This piece is the backbone of a 24-port keystone patch panel and bolts to a 19-inch rack. Positions in mm: x from the centre, z up from the panel's lower edge.
- Rack: M6 at x ±232.55, z 5.95 and 37.7; front 482.6 wide, 1U; under 450 between posts.
- Jacks: eight at 17 pitch about x 0 and ±142; 14.5 wide; ledges from z 13.5, 19.3 to 19.8 apart, 1.5 to 2 thick. They need earthing through an M4 screw.
- Three bezels, centred likewise: snap legs 4.6 wide at 0 and ±51, catching at z 5.7 and 38; pegs 1.2 x 4 at ±34, z 7.8.
- End covers: legs 7 wide at x ±230, catching at z 17.2 and 26.5, ending 1.85 behind the catch, clear of the post.
- Shelf arms at x ±71 and ±213: hook 3.2 x 8.2 over a sill at z 5.7; 2.9 screw at z 32, pulled with 24 N.
- 50 N on any jack moves it 2 at most.
- 30,000 a year.

One sheet can be latch wall, beam and earth path, so I use 1.5 mm galvanised DX51D, stamped in a progressive die and powder coated. The coat is masked where the jacks and the earth lead touch.

The jack holes are 14.9 x 19.6 mm, which leaves 2.1 mm bars, so neighbours are pierced at different stations. The holes nearest the bends stay 3 mm, two thicknesses, away from them.

For 50 N over 465 mm and 2 mm of give, a simple beam needs about 250 mm⁴. The 13 mm lower flange alone has 1.5 x 13³/12 = 275. The upper flange is 9.5 mm deep with a 6 mm return, which resists the twist from the shelf. The channel is 446 mm long, to pass between the posts.

A pad in each ear is embossed 2 mm forward, so that the cover's legs end 0.15 mm short of the post. The M4 hole has a collar 1.3 mm high, giving 2.8 mm of thread, four turns. Reliefs beside the bends separate ears from flanges.

CAD program (CadQuery, mm):

```python
"""Frame."""

import cadquery as cq

WIDTH = 482.6
HEIGHT = 43.65
MID = HEIGHT / 2
RACK_X, RACK_Z = 465.1, 31.75
RACK_SLOT = (10, 6.8)  # for M6
PLAY = 0.15  # on each side of a fit
BANK, PORTS, PITCH = 142, 8, 17
BANKS = (-BANK, 0, BANK)
SEAMS = tuple(BANK * k / 2 for k in (-3, -1, 1, 3))
PORT_W, PORT_H, PORT_Z = 14.9, 16.5, 21.6
SEAT_H = 19.6  # keystone hole in the frame
LEDGE = PORT_Z - PORT_H / 2 + PLAY  # a jack stands on this, clear of the sill of its window in the bezel
SEAT_Z = LEDGE + SEAT_H / 2
SHEET, BEND_R = 1.5, 1.2
WEB_FRONT = 9.5
WEB_BACK = WEB_FRONT + SHEET
CHANNEL_L, UPPER_D = 446, 9.5
LOWER_D, RETURN_H = 13, 6  # the lower flange and the upper one's return resist the shelf's twist
EAR_R, CORNER_R = 3.5, 1.5
RELIEF_W, RELIEF_D, RELIEF_R = 2, 3.5, 0.8
HOOK_SLOT, HOOK_SILL = (3.7, 8.8), 5.7  # takes an arm's hook
HOOK_SLOT_Z = HOOK_SILL + HOOK_SLOT[1] / 2
SCREW_Z, SCREW_HOLE = 32, 3.4  # takes an arm's screw
SNAP_H, SNAP_PLAY = 2.8, 0.2  # hole for a snap leg: its height, and the play at each side
PEG_SLOT, PEG_Z = (1.5, 4.2), 7.8  # takes a bezel's peg
PAD, PAD_R, PAD_H = (11, 13), 2.5, 2  # an emboss in each ear keeps the cover's legs off the rack's post
EARTH_X, EARTH_Z, COLLAR_RISE = -220.3, 33.5, 1.3  # tapped collar for the earth lead
EARTH_D = 4
RIB_X = 2 * PITCH
BEZEL_LEGS, BEZEL_LEG_Z, BEZEL_LEG_W = (-3 * PITCH, 0, 3 * PITCH), 16, 4.6
COVER_LEG_X, COVER_LEG_Z, COVER_LEG_W = 17, 4.5, 7


def across(y):
    """A plane parallel to the panel, looking forward, with its origin at mid-height."""
    return cq.Workplane("XZ", origin=(0, y, MID))


def seats():
    """Middles of the keystone holes in the frame: x, and z from mid-height."""
    return [(bank + (k - (PORTS - 1) / 2) * PITCH, SEAT_Z - MID) for bank in BANKS for k in range(PORTS)]


def pads():
    """Middles of the embosses in the ears, likewise."""
    return [(side * (SEAMS[-1] + COVER_LEG_X), 0) for side in (-1, 1)]


def catch_holes():
    """Every rectangular hole for a hook, peg or snap leg: its middle, likewise, and its size."""
    inset = SNAP_H / 2 - PLAY
    legs = [(bank + x, BEZEL_LEG_Z, BEZEL_LEG_W) for bank in BANKS for x in BEZEL_LEGS]
    legs += [(x, COVER_LEG_Z, COVER_LEG_W) for x, _ in pads()]
    holes = [((x, side * (z - inset)), (width + 2 * SNAP_PLAY, SNAP_H)) for x, z, width in legs for side in (-1, 1)]
    holes += [((bank + x, PEG_Z - MID), PEG_SLOT) for bank in BANKS for x in (-RIB_X, RIB_X)]
    return holes + [((x, HOOK_SLOT_Z - MID), HOOK_SLOT) for x in SEAMS]


def emboss(y):
    """Both embosses, rising forward from a plane across y."""
    return (
        across(y)
        .pushPoints(pads())
        .rect(PAD[0] - 2 * PAD_R, PAD[1] - 2 * PAD_R)
        .offset2D(PAD_R + PAD_H)
        .extrude(PAD_H, taper=45)
    )


lip, back = WEB_FRONT + LOWER_D, WEB_FRONT + UPPER_D
frame = (
    cq.Workplane("YZ")
    .polyline([
        (lip, 0),
        (WEB_FRONT, 0),
        (WEB_FRONT, HEIGHT),
        (back, HEIGHT),
        (back, HEIGHT - RETURN_H),
        (back - SHEET, HEIGHT - RETURN_H),
        (back - SHEET, HEIGHT - SHEET),
        (WEB_BACK, HEIGHT - SHEET),
        (WEB_BACK, SHEET),
        (lip, SHEET),
    ])
    .close()
    .extrude(CHANNEL_L / 2, both=True)
)
# insides of the bends, then their outsides
frame = frame.edges("|X").edges(">>Y[1] or >>Z[-2]").fillet(BEND_R)
frame = frame.edges("|X").edges("<Y or >Z").fillet(BEND_R + SHEET)
# free corners of the lower flange and of the return
frame = frame.edges("|Z and >Y").fillet(CORNER_R)
frame = frame.edges("|Y").edges(">>Z[-3]").fillet(CORNER_R)

# ears, with a relief beside each bend
reliefs = (
    across(WEB_BACK)
    .rarray(1, HEIGHT, 1, 2)
    .rect(CHANNEL_L + 2 * RELIEF_W, 2 * RELIEF_D)
    .extrude(SHEET)
    .edges("|Y")
    .fillet(RELIEF_R)
)
ears = (
    across(WEB_BACK)
    .rect(WIDTH, HEIGHT)
    .extrude(SHEET)
    .edges("|Y")
    .fillet(EAR_R)
    .cut(reliefs)
    .edges("|Y")
    .filter(lambda e: abs(e.Center().z - MID) > MID - RELIEF_R and abs(e.Center().x) < RACK_X / 2)
    .fillet(CORNER_R)
)
frame = frame.union(ears)

# embosses and the earth collar stand forward
frame = frame.union(emboss(WEB_FRONT)).cut(emboss(WEB_BACK))
collar = (
    across(WEB_FRONT)
    .pushPoints([(EARTH_X, EARTH_Z - MID)])
    .circle((EARTH_D + SHEET) / 2)
    .extrude(COLLAR_RISE)
)
frame = frame.union(collar)

holes = (
    across(WEB_BACK)
    .rarray(RACK_X, RACK_Z, 2, 2)
    .slot2D(*RACK_SLOT)
    .pushPoints(seats())
    .rect(PORT_W, SEAT_H)
    .pushPoints([(x, SCREW_Z - MID) for x in SEAMS])
    .circle(SCREW_HOLE / 2)
    .pushPoints([(EARTH_X, EARTH_Z - MID)])
    .circle(EARTH_D / 2)
)
for middle, size in catch_holes():
    holes = holes.pushPoints([middle]).rect(*size)
frame = frame.cut(holes.extrude(WEB_BACK))

result = frame
```
